Two curved pads under a 0.5 kg bench centrifuge help three feet and a rear pad to keep it from sliding.

- Each is glued into a pocket in the base. The pocket's floor is 6.3 mm above the bench and its mouth 5.8 mm.
- The pocket follows an arc of 56.5 mm radius over 24°, is 11.9 mm wide and has round ends.
- The pad must touch the bench together with the feet.
- A thumb pushes the machine backward at 19 mm height, usually with 5 to 7 N.
- Benches are wet at times and wiped with 70% ethanol.
- 60,000 a year.

Grip on a damp bench calls for rubber. Nitrile stands water and wiping with ethanol, and a pressed moulding gives the curved shape with a flat back for the glue.

The pad is 11.5 mm wide, so it drops into the pocket with 0.2 mm all round. It is 6.3 mm high, from the pocket's floor to the bench.

A groove 2.5 mm deep runs round the underside. It leaves a 2 mm rim and a 3.2 mm rib along the middle. These narrow faces press harder on the bench than a full face would, and water can escape into the groove. The groove is open downward and the outline is plain, so the pad leaves a two-part mould without undercuts.

The rubber alone doesn't hold the machine against the thumb. 0.5 kg weighs 4.9 N, and with a friction coefficient of about 0.5 on a damp bench, feet and pads together hold some 2.5 N against a push of 5 to 7 N. No other pattern of ribs mends that, suction cups would hold only on a smooth bench, and holding 7 N by weight would take 1.4 kg. So no rubber pad keeps a machine of 0.5 kg from sliding under the thumb on a damp bench. The other hand must hold the housing while the thumb presses, and the instructions for use must say so. Whether that is good enough, or the machine should carry 0.9 kg of ballast, is for the lead engineer to decide. The hand is proposed here, as it adds neither weight nor parts.

The part in build123d (millimetres):

```python
"""Side pad."""

from build123d import *

PLATE_Z = 5.8
POCKET = 0.5
REAR_PAD_RUN = 32
REAR_PAD_W = 13.5
SIDE_PAD_R = 56.5
SIDE_PAD_ARC = 24
SIDE_PAD_W = 11.5


def pad_section(curved, inset):
    """Plan of a ribbed pad; the curved one lies about the product's axis."""
    with BuildSketch() as s:
        if curved:
            with BuildLine(mode=Mode.PRIVATE):
                path = CenterArc((0, 0), SIDE_PAD_R, -SIDE_PAD_ARC / 2, SIDE_PAD_ARC)
            SlotArc(path, SIDE_PAD_W - 2 * inset)
        else:
            SlotCenterToCenter(REAR_PAD_RUN, REAR_PAD_W - 2 * inset)
    return s.sketch


curved = True

with BuildPart() as p:
    with BuildSketch():
        add(pad_section(curved, 0))
    extrude(amount=PLATE_Z + POCKET)
    with BuildSketch():
        add(pad_section(curved, 2))
        add(pad_section(curved, (SIDE_PAD_W if curved else REAR_PAD_W) / 2 - 1.6), mode=Mode.SUBTRACT)
    extrude(amount=2.5, mode=Mode.SUBTRACT)

result = p.part
```
